- Fixed front cover of a pool cleaner's deck, over the water ducts; it also holds the cable's entry.
- Datum: middle plane, y forward, z up from the ground. Deck: z = 246.5 - 0.072y.
- An opening rear lid meets it along y = 40, out to the sides from x = ±62, then along lines to (±52, 98). That lid lifts upward.
- Deck bosses at (±127, 30), 0.6 mm proud, with 4 mm pilots.
- Handle posts, 9 to 10 mm across, stand on the deck at (±113, 108) and (±101, 120). The grip starts at y = 134, underside z = 273, and its ends lie over this cover.
- Cable at (-71, 118), over a 33 mm deck hole. Its sleeve snaps into a 26.5 mm hole in a 2.4 mm floor, top z = 241.
- The rear lid's latch button, underside z = 274.7, ends at y = 97 and may sink 3 mm.
- Ducts reach z = 267 at y = 64.
- Full sun. 40,000 a year.

Sun decides the material: ASA, injection moulded as a 2.5 mm shell.

- The rear edge follows the opening lid. The gap widens from about 0.3 mm at the deck to over 1 mm at the top, so that lid lifts free.
- Two ears, 2.2 mm thick, reach under the rear lid to the deck bosses. Their screws stay hidden until it is opened.
- Four holes let the handle's posts through to the deck, so lifting loads miss this cover. The handle's ends lie just above it and keep its front down.
- The nose falls from 47 mm above the deck at y = 97 to 10 mm at y = 125. That makes room for fingers behind the grip.
- A round well sinks to the cable sleeve's floor.
- A shelf 38 mm wide at z = 271.8 stops the latch button after 2.9 mm.

The model, in build123d:

```python
"""Top lid."""

import math
from bisect import bisect
from functools import cache
from build123d import *

WALL = 2.6
DRAFT = 0.6  # degrees, on faces along a pull; only the thin ears, their screw holes and the latch's shelf are straight
CLEAR = {3: 3.4, 4: 4.5, 5: 5.5}
BOSS = {3: 6.4, 4: 7.6, 5: 9}
CASING_ROWS = [(80, 186, 198, -207), (110, 184.5, 195, -205), (140, 181, 189, -202), (170, 175, 181, -198),
               (200, 167, 171, -192), (230, 157.5, 159, -185), (260, 147, 146, -177), (290, 135, 131, -167)]
CASING_PLAN = [(0, -1), (0.25, -0.992), (0.48, -0.969), (0.68, -0.928), (0.82, -0.866), (0.91, -0.765), (0.96, -0.61), (0.988, -0.35), (1, 0),
               (0.99, 0.24), (0.958, 0.46), (0.895, 0.65), (0.79, 0.795), (0.63, 0.895), (0.43, 0.957), (0.22, 0.99), (0, 1)]
WAIST = -10
DECK_Z, DECK_FALL = 246.5, 0.072
LID_X = [0, 22, 38, 48, 58, 72, 90, 110, 130, 150, 170]
LID_ROWS = {
    -196: [-4, -4, -4, -4, -3, -2, 0, 2, 3, 3, 3],
    -178: [3, 3, 3, 3, 3, 3, 3, 3, 3, 3, 3],
    -165: [10.5, 10.5, 10, 8.5, 5, 3, 3, 3, 3, 3, 3],
    -150: [19, 19, 18.5, 15, 7, 4, 3.5, 3, 3, 3, 3],
    -135: [27, 26.5, 26, 19, 9, 5, 4.5, 4, 3, 3, 3],
    -120: [33, 32.5, 31.5, 22, 11.5, 6.5, 5.5, 5, 4, 3, 3],
    -103: [30, 29.5, 28.5, 22, 13.5, 8, 6.5, 6, 4.5, 3, 3],
    -85: [31.5, 31, 29.5, 25, 17, 10.5, 8, 7, 5.5, 3, 3],
    -40: [37, 36.5, 35, 31.5, 25, 17, 12, 9.5, 7.5, 3.5, 3],
    10: [42.5, 42, 41, 38, 33, 24, 17, 13, 10, 3.5, 3],
    38: [45.5, 45, 44, 42, 38, 30, 24, 18, 12, 3.5, 3],
    62: [47.5, 47, 46.5, 45.5, 44.5, 40, 34.5, 26, 14, 3.5, 3],
    80: [48.5, 48, 47.5, 46.5, 45, 40, 34.5, 25, 12, 3, 3],
    97: [47, 46.5, 45.5, 44.5, 43, 37, 30, 20, 7, 3, 3],
    110: [20, 20, 20, 20, 20, 19.5, 17, 12, 3.5, 3, 3],
    125: [10, 10, 10, 10, 10, 9.5, 8, 4.5, 3, 3, 3],
    140: [5.5, 5.5, 5.5, 5.5, 5.5, 5.5, 4, 3, 3, 3, 3],
    155: [4, 4, 4, 3.5, 3.5, 3, 3, 3, 3, 3, 3],
    180: [3, 3, 3, 3, 3, 3, 3, 3, 3, 3, 3]}
LID_WALL, LID_INSET, LID_EDGE, SEAM_GAP = 2.5, 5.5, 3.5, 0.6
SEAM = [(200, -230), (200, 40), (62, 40, 12), (52, 98, 10)]  # right half of the filter lid
LATCH_STOP = 271.8
EAR_SCREW = (127, 30)
HANDLE_SCREWS = [(113, 108), (101, 120)]
SLEEVE_AT = (-71, 118)
SLEEVE_Z = 241
PLUG_HOLE = 26.5
CABLE_WELL = 33
Z = Vector(0, 0, 1)
PLANES = {"x": (Plane.YZ, 1), "y": (Plane.XZ, -1), "z": (Plane.XY, 1)}


def lean(height, angle=DRAFT):
    return height * math.tan(math.radians(angle))


def polar(radius, angle, centre=(0, 0)):
    return centre[0] + radius * math.cos(math.radians(angle)), centre[1] + radius * math.sin(math.radians(angle))


def rect(u0, u1, v0, v1, r=0):
    return [(u0, v0, r), (u1, v0, r), (u1, v1, r), (u0, v1, r)]


def whole(half):
    """An outline from its right half."""
    return half + [(-p[0], *p[1:]) for p in reversed(half) if p[0]]


def sketch(points, inset=0, plane=Plane.XY):
    """A face through corners (u, v) or (u, v, radius), drawn in by inset all round."""
    if sum(a[0] * b[1] - a[1] * b[0] for a, b in zip(points, points[1:] + points[:1])) < 0:
        points = points[::-1]
    corners, bends = [Vector(p[0], p[1]) for p in points], []
    for k, corner in enumerate(corners):
        come, go = (corner - corners[k - 1]).normalized(), (corners[(k + 1) % len(corners)] - corner).normalized()
        turn = math.atan2(come.cross(go).Z, come.dot(go))
        corner += Z.cross(come + go) * (inset / (1 + come.dot(go)))
        radius = max(points[k][2] - inset * math.copysign(1, turn), 0.5) if points[k][2:] and points[k][2] else 0
        reach = radius * math.tan(abs(turn) / 2)
        bends.append((corner - come * reach, corner + (go - come).normalized() * radius * (1 / math.cos(turn / 2) - 1) if radius else None, corner + go * reach))
    edges = []
    for bend, following in zip(bends, bends[1:] + bends[:1]):
        if bend[1] is not None:
            edges.append(Edge.make_three_point_arc(*bend))
        if (following[0] - bend[2]).length > 1e-5:
            edges.append(Edge.make_line(bend[2], following[0]))
    return Face(Wire(edges)).moved(plane.location)


def section(points):
    """A half section (radius, z) to revolve about z."""
    return sketch(points, plane=Plane.XZ)


def along(axis, solid, start, end):
    plane, way = PLANES[axis]
    return (solid if (end - start) * way > 0 else solid.mirror(Plane.XY)).moved(plane.offset(start * way).location)


def prism(axis, points, start, end, draft=DRAFT, inset=0):
    """An outline drawn at start, which narrows by the draft toward end. Outlines are (y, z) along x, (x, z) along y, (x, y) along z."""
    face, run = sketch(points, inset), Z * abs(end - start)
    return along(axis, Solid.extrude_taper(face, run, draft) if draft else Solid.extrude(face, run), start, end)


def spun(axis, centre, profile, start=0, way=1):
    """A half section (radius, distance from start), revolved about a line through centre."""
    return along(axis, Solid.revolve(section(profile), 360, Axis.Z).moved(Pos(*centre)), start, start + way)


def peg(axis, centre, start, end, d, draft=DRAFT):
    """A round of d at start, which narrows toward end."""
    length = abs(end - start)
    return spun(axis, centre, [(0, 0), (d / 2, 0), (d / 2 - lean(length, draft), length), (0, length)], start, end - start)


def both(*solids):
    """The features and their mirror images on the left."""
    return [*solids, *(s.mirror(Plane.YZ) for s in solids)]


def pairs(*points):
    return [(side * p[0], *p[1:]) for p in points for side in (1, -1)]


def ease(stations, values, at):
    """A smooth curve through the values that never overshoots them."""
    k = min(max(bisect(stations, at) - 1, 0), len(stations) - 2)
    rate = lambda i: (values[i + 1] - values[i]) / (stations[i + 1] - stations[i]) if 0 <= i < len(values) - 1 else 0
    slope = lambda i: 2 * rate(i - 1) * rate(i) / (rate(i - 1) + rate(i)) if rate(i - 1) * rate(i) > 0 else 0
    h = stations[k + 1] - stations[k]
    t = (at - stations[k]) / h
    return (1 + 2 * t) * (1 - t) ** 2 * values[k] + t * (1 - t) ** 2 * h * slope(k) + t * t * (3 - 2 * t) * values[k + 1] + t * t * (t - 1) * h * slope(k + 1)


def closed(curve, *corners):
    """A section made of a curve and straight lines back to its start."""
    stops = [curve @ 1, *map(Vector, corners), curve @ 0]
    return Wire([curve, *(Edge.make_line(a, b) for a, b in zip(stops, stops[1:]))])


@cache
def hull(inset=0.0, side_inset=None):
    """The casing's outer body, drawn in by inset."""
    ring, wires = whole(CASING_PLAN), []
    steps = [0]
    for a, b in zip(ring, ring[1:] + ring[:1]):
        steps.append(steps[-1] + math.dist(a, b))
    sides = inset if side_inset is None else side_inset
    for z, half, front, rear in CASING_ROWS:
        points = [(u * (half - sides), WAIST + v * (front - (inset + sides) / 2 - WAIST if v > 0 else WAIST - rear - inset), z) for u, v in ring]
        wires.append(Wire([Edge.make_spline(points, periodic=True, parameters=steps)]))
    return Solid.make_loft(wires)


def deck_z(y):
    return DECK_Z - DECK_FALL * y


def under_deck(lift=0.0):
    return prism("x", [(-260, deck_z(-260) + lift), (260, deck_z(260) + lift), (260, -60), (-260, -60)], -260, 260, 0)


def lid_z(x, y):
    return deck_z(y) + ease(list(LID_ROWS), lid_column(abs(x)), y)


@cache
def lid_column(x):
    return [ease(LID_X, row, x) for row in LID_ROWS.values()]


@cache
def crown(depth=0.0):
    """All that lies under the lids' top, or depth under it."""
    ball = [(0, 0, 1)] + [(*polar(math.sin(t), a), math.cos(t)) for t in (0.35, 0.7) for a in range(0, 360, 45)]
    height = lambda x, y: min(lid_z(x + a * depth, y + b * depth) - c * depth for a, b, c in ball) if depth > 0 else lid_z(x, y) - depth
    half, low = [12, 22, 30, 36, 42, 48, 54, 60, 68, 78, 90, 104, 118, 132, 146, 162], 200 - depth
    across = [-x for x in half[::-1]] + [0] + half
    return Solid.make_loft([closed(Edge.make_spline([(x, y, height(x, y)) for x in across], parameters=across), (across[-1], y, low), (across[0], y, low))
                            for y in range(-192, 177, 8)])


def lid_shell(room):
    """Both lids as one, round the room that is left under the crown."""
    shell = (crown() - (room & hull(0.3 + LID_WALL, LID_INSET + LID_WALL))) & hull(0.3, LID_INSET)
    return shell.fillet(LID_EDGE, shell.faces().filter_by(lambda face: face.center().Z > DECK_Z + 20).sort_by(SortBy.AREA)[-1].outer_wire().edges())


def seam_gap():
    """The filter lid's place in the top lid."""
    return prism("z", whole(SEAM), 230, 300, -DRAFT, 0.4 - SEAM_GAP)


def handle_holes():
    return [peg("z", at, 285, 230, BOSS[5] + 2.4) for at in pairs(*HANDLE_SCREWS)]


seam, nose, ear_z = SEAM[1][1] + SEAM_GAP, SEAM[-1][1] + SEAM_GAP, deck_z(EAR_SCREW[1]) + 0.6
apron = prism("z", rect(-20, 20, nose - 3, nose + 2.7), 295, LATCH_STOP - WALL)
drops = both(prism("z", rect(EAR_SCREW[0] - 8, EAR_SCREW[0] + 8, seam - 3, seam + 2.5), 270, ear_z))
well = peg("z", SLEEVE_AT, 285, SLEEVE_Z, CABLE_WELL + 0.5).fuse(peg("z", SLEEVE_AT, 230, 250, PLUG_HOLE, 0))
with BuildPart() as lid:
    add(lid_shell(crown(LID_WALL).cut(apron, *drops, peg("z", SLEEVE_AT, 285, SLEEVE_Z - 2.4, CABLE_WELL + 5.5)).fuse(well, *handle_holes())))
    add([seam_gap(), under_deck()], mode=Mode.SUBTRACT)
    extrude(sketch(rect(-19, 19, nose - 5.5, nose + 1), plane=Plane.XY.offset(LATCH_STOP)), -WALL)  # stops the latch's button
    add(both(prism("z", rect(EAR_SCREW[0] - 7, EAR_SCREW[0] + 7, EAR_SCREW[1] - 6.5, seam + 1), ear_z, ear_z + 2.2, 0) - peg("z", EAR_SCREW, ear_z - 1, ear_z + 3, CLEAR[5], 0)))

result = lid.part
```
